- Holds a robot's emergency stop button at its back, so that the plastic cover carries none of the push.
- Datum: the button's axis, where it meets the underside of the button's collar.
- Button: M22 thread, collar 30 mm across, panel nut behind; body reaches 42 mm inward.
- Column: a flat vertical face, parallel to the button's axis and 24 mm to one side of it. Two M5 threads there lie 64 mm inward of the datum, 25 mm above and below the axis. The column ends 40 mm above the axis; a block that is bolted onto its end after the bracket is fitted overhangs this face by up to 20 mm.
- The cover's inner face is 1 mm outward of the datum, but rounds inward low on the side away from the column: 20 mm out from the axis and 40 mm below it, it is about 3 mm inward of the datum. It has a 42 mm hole and is pulled off over the button, so nothing else may stand out there.
- Load: a panic push of 200 N along the axis.
- Indoors. 100 a year.

Button plane and column face stand square to each other, so one sheet with one bend joins them. It is laser cut from 3 mm 5052-H32, which bends at a radius of one thickness without cracking and needs no paint.

The button's plate has a 22.5 mm hole and is smooth on its outer side, so the cover slides off past it. The other leg lies on the column and runs 12 mm past its two screw holes.

The push acts 22.5 mm from the middle of that leg and bends it with 200 × 22.5 = 4,500 N mm. At the screws, 78 mm of width less two 5.5 mm holes leave 67 × 3² / 6 = 101 mm³, so the stress is 45 MPa, far below yield. The 78 mm height also lets the screws sit 50 mm apart, which keeps the button from twisting.

The height stops at 78 mm because of the block on the column's end. At 80 mm the leg's top edge would be level with that end and have no gap under the block: a leg that sits slightly high would hold the block off the column. At 78 mm the gap is 1 mm.

CAD program (CadQuery, mm):

```python
"""Stop bracket."""

import math

import cadquery as cq

CLEAR = {2: 2.4, 2.5: 2.9, 3: 3.4, 4: 4.5, 5: 5.5, 6: 6.6, 8: 9}
POST_THREAD = 5
STOP_AT = (64, 1005)
STOP_HOLE = 22
STOP_PLATE_Y = 88
STOP_PLATE = (3, 78)  # thickness and height; the leg ends 1 below the block on the column's end
SPINE = 80
SPINE_Y = 24
STOP_SCREWS = (STOP_AT[1] - 25, STOP_AT[1] + 25)


def stop_bracket_sheet():
    """An angle on the side of the column (SPINE); its origin is on the button's axis, under the collar, and its z points inward along that axis."""
    (thick, long), edge, reach = STOP_PLATE, STOP_AT[0] - SPINE / 2 - 2 * STOP_PLATE[0], STOP_PLATE_Y - SPINE_Y - 2 * STOP_PLATE[0]
    web = (
        cq.Workplane("XY")
        .polyline([(edge, -long / 2), (edge, long / 2), (0, long / 2), (-20, 15), (-20, -15), (0, -long / 2)])
        .close()
        .moveTo(0, 0)
        .circle(STOP_HOLE / 2 + 0.25)
        .extrude(thick)
    )

    # the leg with its bend, at an inner radius of one thickness
    top = 2 * thick + reach + 12
    s = math.sqrt(0.5)
    leg = (
        cq.Workplane("XZ")
        .moveTo(edge, 0)
        .threePointArc((edge + 2 * thick * s, 2 * thick * (1 - s)), (edge + 2 * thick, 2 * thick))
        .lineTo(edge + 2 * thick, top)
        .lineTo(edge + thick, top)
        .lineTo(edge + thick, 2 * thick)
        .threePointArc((edge + thick * s, 2 * thick - thick * s), (edge, thick))
        .close()
        .extrude(long / 2, both=True)
        .edges("|X and >Z")
        .fillet(6)
    )
    screws = (
        cq.Workplane("YZ", origin=(edge, 0, 0))
        .pushPoints([(z - STOP_AT[1], 2 * thick + reach) for z in STOP_SCREWS])
        .circle(CLEAR[POST_THREAD] / 2)
        .extrude(3 * thick)
    )
    return web.union(leg.cut(screws))


result = stop_bracket_sheet()
```
